Fixed left thigh of a 640 g desk robot, black; it joins torso and boot. Datum: desk below the neck axis; x outward, y backward, z up; mm.
- Torso: hip face through (29.3, −1, 69), looking down and outward at 50° from vertical, turned 15° forward. Above it is a socket 14.4 × 10.4 from x 18.8 and y −5.4, up to z 86.5. A 2.9 × 9.5 screw enters from behind at z 79.
- Round the hip sits a trim ring, 40.4 bore, 9.4 high, square to the hip face.
- Boot: oval seat 35.6 × 44.8, 1.2 deep, centred at (43.5, 4, 37.6), tilted about 10° inward and 11° back, its long axis turned 19° with the front end outward. A 5 mm band with the same bore stands on it. Two screws come up from below, 13 each way on the long axis.
- Load: 5 N upward and 2 N backward at the foot, near x 53.
- 100 a year.

Ball, column and post are one PLA print, so hip and boot keep their angle without adjustment. A 40 mm ball, cut flat at the hip face, fills the trim ring. Below it the column flows into an oval foot of 35.2 × 44.4 mm that sinks 1.2 mm into the boot.

The post is 14 × 10 mm and reaches z 86, with chamfers to find its socket. The screw from behind pulls it against the socket's rear face. The foot stands about 27 mm outside the post, so 5 N gives 135 N mm, and 2 N at 65 mm below gives 130. Together that is about 1 MPa at the post's root, little even across layers.

The inside is hollow with a 1.6 mm skin and open below. A 4 mm wall stays under the post, and two ribs take the boot's screws. It prints standing on its foot, with support inside the ball and also outside, under the ball's inner side, which stands about 6 mm past the column at less than 45° from level. A rounded knee pad is decoration.

The model, in CadQuery:

```python
"""Thigh left. Its origin is the middle of the boot's seat, level with the boot's top; z is square to that top, y runs back along the oval's long axis.
HIP, FOOT, the post, the waist, the top and the knee pad are given from the desk below the neck axis, and ON_BOOT brings them over."""

import math
import cadquery as cq


def pos(x=0, y=0, z=0):
    return cq.Location((x, y, z))


def rot(x=0, y=0, z=0):
    """Turns about x, then the new y, then the new z."""
    o = (0, 0, 0)
    return cq.Location(o, (1, 0, 0), x) * cq.Location(o, (0, 1, 0), y) * cq.Location(o, (0, 0, 1), z)


WALL = 2.4  # seats, sockets and decks that bear load
SKIN = 1.6  # shells: three beads
FIT = 0.2  # a side, where pieces are pushed or glued together
LEAD_IN = 0.5
FAR = 100  # reaches out of any shell
HIP = pos(29.3, -1, 69) * rot(z=-15) * rot(y=130)  # the torso's hip face, z toward the thigh, x down the slope
HIP_Z = 69
HIP_BALL_D, HIP_BALL_AT = 40, 8
HIP_TRIM_PROFILE = [(27.7, 0), (28.2, 4), (23.6, 9.4), (20.2, 9.4)]  # radius, height
FOOT_TURN = rot(z=19)
FOOT = pos(53.5, -8, 0) * FOOT_TURN  # the toe points to -y
BOOT_TOP = pos(-5.6, 14.6, 37.6) * rot(-13.5, -6, 0)  # on the foot
BOOT_BAND_H = 5
THIGH_FOOT = (17.6, 22.2)
THIGH_WAIST, THIGH_TOP = ((43, 4, 52), (16.5, 21.5)), ((39, 0.5, 64), (15.5, 16.5))  # centre, half axes
KNEE_PAD_AT, KNEE_PAD = (46, -14.5, 54), (7, 5.5, 6.5)
SHELL_SCREW = (2.9, 9.5)
GRIP = 3  # under the head of a shell screw
BOSS_D = 7
POST_X, POST_SIZE, POST_TOP, POST_SCREW_Z = 26, (14, 10), 86, 79
THIGH_SINK, THIGH_SCREW_Y, THIGH_CAP = 1.2, 13, 4  # the last is the wall that the post stands on
BOOT_DECK = THIGH_SINK + GRIP
BACKWARD = rot(x=-90)
DOWN = rot(x=180)

THIGH = FOOT * BOOT_TOP
ON_BOOT = THIGH.inverse
HIP_SCREW = pos(POST_X, POST_SIZE[1] / 2 + GRIP, POST_SCREW_Z) * BACKWARD
THIGH_SCREWS = [pos(0, way * THIGH_SCREW_Y, -BOOT_DECK) * DOWN for way in (1, -1)]


def oval(half_axes, grow=0.0):
    """A closed curve about the origin."""
    a, b = (v + grow for v in half_axes)
    points = [cq.Vector(-a * math.sin(k * math.pi / 12), b * math.cos(k * math.pi / 12), 0) for k in range(24)]
    start = cq.Vector(points[1].x - points[0].x, 0, 0)
    edge = cq.Edge.makeSpline([*points, points[0]], tangents=[start, start], parameters=list(range(25)), scale=False)
    return cq.Wire.assembleEdges([edge])


def ellipsoid(half_axes):
    a, b, c = half_axes
    ball = cq.Workplane("XY").sphere(1).rotate((0, 0, 0), (0, 0, 1), 90).val()
    return ball.transformGeometry(cq.Matrix([[a, 0, 0, 0], [0, b, 0, 0], [0, 0, c, 0]]))


def turned(profile):
    """A solid of revolution about z through points (r, z)."""
    return cq.Workplane("XZ").polyline(profile).close().revolve(360, (0, 0), (0, 1)).val()


def beyond_hip(z=0.0):
    """All the room on the thigh's side of the hip face, from z on."""
    room = cq.Workplane("XY").box(2 * FAR, 2 * FAR, FAR, centered=(True, True, False))
    return room.val().moved(ON_BOOT * HIP * pos(z=z))


def thigh_body(wall=0.0):
    """Hip ball and column, on the boot's top, or the room inside them."""
    rings = [oval(THIGH_FOOT, -wall).moved(pos(z=BOOT_BAND_H))]
    for at, size in (THIGH_WAIST, THIGH_TOP):
        rings.append(oval(size, -wall).moved(ON_BOOT * pos(*at) * FOOT_TURN))
    foot = oval(THIGH_FOOT, -wall).moved(pos(z=-THIGH_SINK - wall))
    ball = cq.Workplane("XY").sphere(HIP_BALL_D / 2 - wall).val()
    return (
        cq.Workplane(obj=cq.Solid.makeLoft(rings))
        .union(cq.Solid.makeLoft([foot, rings[0]]))
        .union(ball.moved(ON_BOOT * HIP * pos(z=HIP_BALL_AT) * rot(y=-90, z=90)))
        .intersect(beyond_hip(wall))
    )


def bore(d, depth, lead):
    """A hole down from z = 0, with a lead-in."""
    return turned([(0, 0), (d / 2 + lead, 0), (d / 2, -lead), (d / 2, -depth), (0, -depth)])


def pilot(screw, grip):
    """The hole in which a screw forms its thread; the head bears on z = 0."""
    d, length = screw
    return bore(0.8 * d, length - grip + 1, 0.12 * d).moved(pos(z=-grip))


def trim_room(wall=0.0):
    r, high = HIP_BALL_D / 2 + FIT / 2 - wall, HIP_TRIM_PROFILE[2][1] + FIT + wall
    return turned([(r, 0), (FAR, 0), (FAR, high), (r, high)]).moved(ON_BOOT * HIP)


# two ribs that take the boot's screws
ribs = (
    cq.Workplane("XY", origin=(0, 0, -THIGH_SINK - WALL))
    .pushPoints([(0, way * 2 * THIGH_SCREW_Y) for way in (1, -1)])
    .slot2D(2 * THIGH_SCREW_Y + BOSS_D, BOSS_D, 90)
    .extrude(SHELL_SCREW[1] + WALL)
)
room = thigh_body(SKIN).intersect(beyond_hip(THIGH_CAP)).cut(trim_room(WALL)).cut(ribs)

post = (
    cq.Workplane("XY")
    .rect(*POST_SIZE)
    .extrude(-(POST_TOP - HIP_Z + HIP_BALL_D / 2))
    .faces(">Z")
    .edges()
    .chamfer(2 * LEAD_IN)
)
post = cq.Workplane(obj=post.val().moved(ON_BOOT * pos(POST_X, 0, POST_TOP))).cut(beyond_hip())

thigh = (
    thigh_body()
    .union(ellipsoid(KNEE_PAD).moved(ON_BOOT * pos(*KNEE_PAD_AT) * FOOT_TURN))
    .cut(trim_room())
    .cut(room)
    .union(post)
)
for screw in (*THIGH_SCREWS, ON_BOOT * HIP_SCREW):
    thigh = thigh.cut(pilot(SHELL_SCREW, GRIP).moved(screw))

result = thigh
```
